- Upper half of the water tank at a floor robot's tail; with the lower half it holds 240 ml. 100,000 a year.
- Datum: robot's axis, floor z = 0, y to the tail; mm.
- Lower half: polycarbonate. Its rim is 2.2 wide, follows radii 149 and 175 and a front edge at y 110.6, and carries a 0.4 mm pointed ridge that meets this part at z 24.5. Just inside the rim a lip 1.1 thick rises 1.9 above it; it goes inside this part's walls with 0.1 to spare, locates the two halves and keeps the weld's flash out of the water. The joint stays watertight for life.
- Body: wall of radius 148 ahead. Side panels end at y 110; their outside has radius 175 at z 24.5, 173.9 at z 51 and 171.3 at z 77.3, and must run on flush.
- Lid above: radius 164, lower edge z 75.8.
- Latch: 44 wide, plate at z 66 to 68, pressed down 3 by a finger. It has two 5.3 mm sleeves at (±15, 157), over springs that stand on z 54.
- Filler plug for a 10 mm hole in a 2.2 wall.

The ridge on the lower half is made to melt, so this half must be the same polycarbonate with a flat edge of the same 2.2 mm width. The two are then welded by ultrasound all round.

The outer wall carries on the panels' curve, and the inner one follows the body at radius 149. Between them is a section of about 5,200 mm². Over 47 mm of height that gives 240 ml, less some 20 for the latch's pocket; the lower half makes up the rest, with some 48.

The pocket is 48 mm wide at the top, with its floor at z 54 and its own wall against the water. Two 5 mm posts guide the latch and take screws that keep it on. Two small ribs stop it after 3 mm. A notch 50 mm wide in the rim lets the finger in.

The roof is at z 73.4, under the lid's edge, and two 10 mm filler holes lie in it, at (±83.5, 133.6). Above z 51.8 the pocket and its walls part the tank into two rooms. With a single hole, the room without it would keep some 38 ml of air when the tank is filled level, so that only 230 of the 268 ml would fill, 10 short of the need. With a hole to each room, both open for filling, the air gets out and all 268 ml fill. The tank therefore takes two of the filler plug. The hollow draws from its open lower end and the pocket from the top, so neither needs a slide.

The model, in CadQuery:

```python
"""Tank top."""

import math
import cadquery as cq

DRAFT, FINE = 1, 0.6  # degrees: usual draft, and on tall ribs and cores
SKIN = 2.2
THIN = 2
SIDES = (1, -1)  # left, right


def both(*points):
    """Each point on the left side, and its twin on the right."""
    return [(s * x, *rest) for x, *rest in points for s in SIDES]


def polar(r, degrees, x=0, y=0):
    return x + r * math.cos(math.radians(degrees)), y + r * math.sin(math.radians(degrees))


def tan(degrees):
    return math.tan(math.radians(degrees))


BOSS_S = 5
PILOT_PC = 1.87
RADIUS = 175
RIM_WIDEST, RIM_TOP = 24.5, 78.5
RIM_MID, RIM_NECK = (173.9, 51), (171.3, 77.3)
LIP_R = 161.5
LIP_TOP = 75.4
TANK_FRONT = 110.6
DOME_R = 164
TANK_R = 149
TANK_ROOF = 73.4
TANK_RIB = (58.5, 3.2)
NOTCH_X, NOTCH_Z, LATCH_FLOOR, LATCH_Z, LATCH_TRAVEL, LATCH_POSTS = 25, 66, 54, 66, 3, both((15, 157))
FILLS = both(polar(157.5, 58))  # one for each room beside the latch's pocket, or the far one keeps its air


def post(x, y, z0, z1, d, draft=DRAFT):
    """A round feature, d across at z0, that tapers toward z1."""
    high = abs(z1 - z0)
    cone = cq.Solid.makeCone(d / 2, d / 2 - high * tan(draft), high, cq.Vector(x, y, z0), cq.Vector(0, 0, z1 - z0))
    return cq.Workplane(obj=cone)


def boss(x, y, tip, root, d, draft=FINE):
    """A round feature, d across at its tip."""
    return post(x, y, tip, root, d, -draft)


def cored(x, y, mouth, bottom, d):
    """A hole that a tapered core pin leaves, d across at its mouth."""
    return post(x, y, mouth, bottom, d, FINE)


def behind(y, z0, z1):
    """All that lies behind a tank end at y on the weld, with draft toward z1."""
    return (
        cq.Workplane("YZ", origin=(-200, 0, 0))
        .polyline([(y, z0), (200, z0), (200, z1), (y + abs(z1 - z0) * tan(0.7), z1)])
        .close()
        .extrude(400)
    )


def tank_room(inset=SKIN):
    """The water's room above the weld."""
    top = TANK_ROOF - inset
    return (
        cq.Workplane("XZ")
        .moveTo(TANK_R + inset, RIM_WIDEST)
        .lineTo(RADIUS - inset, RIM_WIDEST)
        .threePointArc((RIM_MID[0] - inset, RIM_MID[1]), (RIM_NECK[0] + 0.85 - inset, top))
        .lineTo(TANK_R + inset + 0.6, top)
        .close()
        .revolve(120, (0, 0, 0), (0, 1, 0))
        .rotate((0, 0, 0), (0, 0, 1), 30)
        .intersect(behind(TANK_FRONT + inset, RIM_WIDEST, 90))
    )


def latch_pocket(grow=0):
    top = cq.Plane(origin=(0, 160, RIM_TOP + 1), xDir=(1, 0, 0), normal=(0, 0, -1))
    return (
        cq.Workplane(top)
        .rect(2 * (NOTCH_X - 1 + grow), 40 + 2 * grow)
        .extrude(RIM_TOP + 1 - LATCH_FLOOR + grow, taper=DRAFT)
    )


tank = (
    cq.Workplane("XZ")
    .moveTo(TANK_R, RIM_WIDEST)
    .lineTo(RADIUS, RIM_WIDEST)
    .threePointArc(RIM_MID, RIM_NECK)
    .threePointArc((RIM_NECK[0] - 0.7, RIM_TOP - 0.1), (RIM_NECK[0] - 1.9, RIM_TOP - 0.3))
    .lineTo(167.6, LIP_TOP)
    .lineTo(166, TANK_ROOF)
    .lineTo(TANK_R + 0.6, TANK_ROOF)
    .close()
    .revolve(120, (0, 0, 0), (0, 1, 0))
    .rotate((0, 0, 0), (0, 0, 1), 30)
    .intersect(behind(TANK_FRONT, RIM_WIDEST, 90))
)

rib = (
    cq.Workplane("XZ")
    .polyline([(DOME_R + 0.9, TANK_ROOF - 0.5), (169.5, TANK_ROOF - 0.5), (169.5, RIM_TOP - 1.5), (DOME_R + 1.1, RIM_TOP - 1.5)])
    .close()
    .revolve(TANK_RIB[1], (0, 0, 0), (0, 1, 0))
    .edges(cq.selectors.RadiusNthSelector(1))
    .fillet(0.6)
    .rotate((0, 0, 0), (0, 0, 1), TANK_RIB[0])
)
tank = tank.union(rib)

tank = tank.cut(tank_room().cut(latch_pocket(SKIN)))
tank = tank.cut(latch_pocket().intersect(boss(0, 0, LATCH_FLOOR - 1, 90, 2 * (RIM_NECK[0] - 0.9))))

# finger notch
notch = (
    cq.Workplane("XY", origin=(0, 160, NOTCH_Z))
    .box(2 * NOTCH_X, 20, 90 - NOTCH_Z, centered=(True, False, False))
    .edges("|Y")
    .fillet(2)
    .cut(cq.Workplane("XY").circle(LIP_R + 5).extrude(90))
)
tank = tank.cut(notch)

for x, y in LATCH_POSTS:
    tank = tank.union(boss(x, y, LATCH_Z + THIN, LATCH_FLOOR - 1, BOSS_S))

# the latch's stops
stop_high = LATCH_Z - LATCH_TRAVEL - (LATCH_FLOOR - 1)
stop_grow = stop_high * tan(FINE)
stops = (
    cq.Workplane("XY", origin=(0, 0, LATCH_FLOOR - 1))
    .pushPoints(both((6, (152 + 171) / 2)))
    .rect(1.6 + 2 * stop_grow, 171 - 152 + 2 * stop_grow)
    .extrude(stop_high, taper=FINE)
)
tank = tank.union(stops)

for x, y in LATCH_POSTS:
    tank = tank.cut(cored(x, y, LATCH_Z + THIN, LATCH_Z - 7, PILOT_PC))
tank = tank.cut(cq.Workplane("XY", origin=(0, 0, TANK_ROOF - 3)).pushPoints(FILLS).circle(5).extrude(3))

result = tank
```
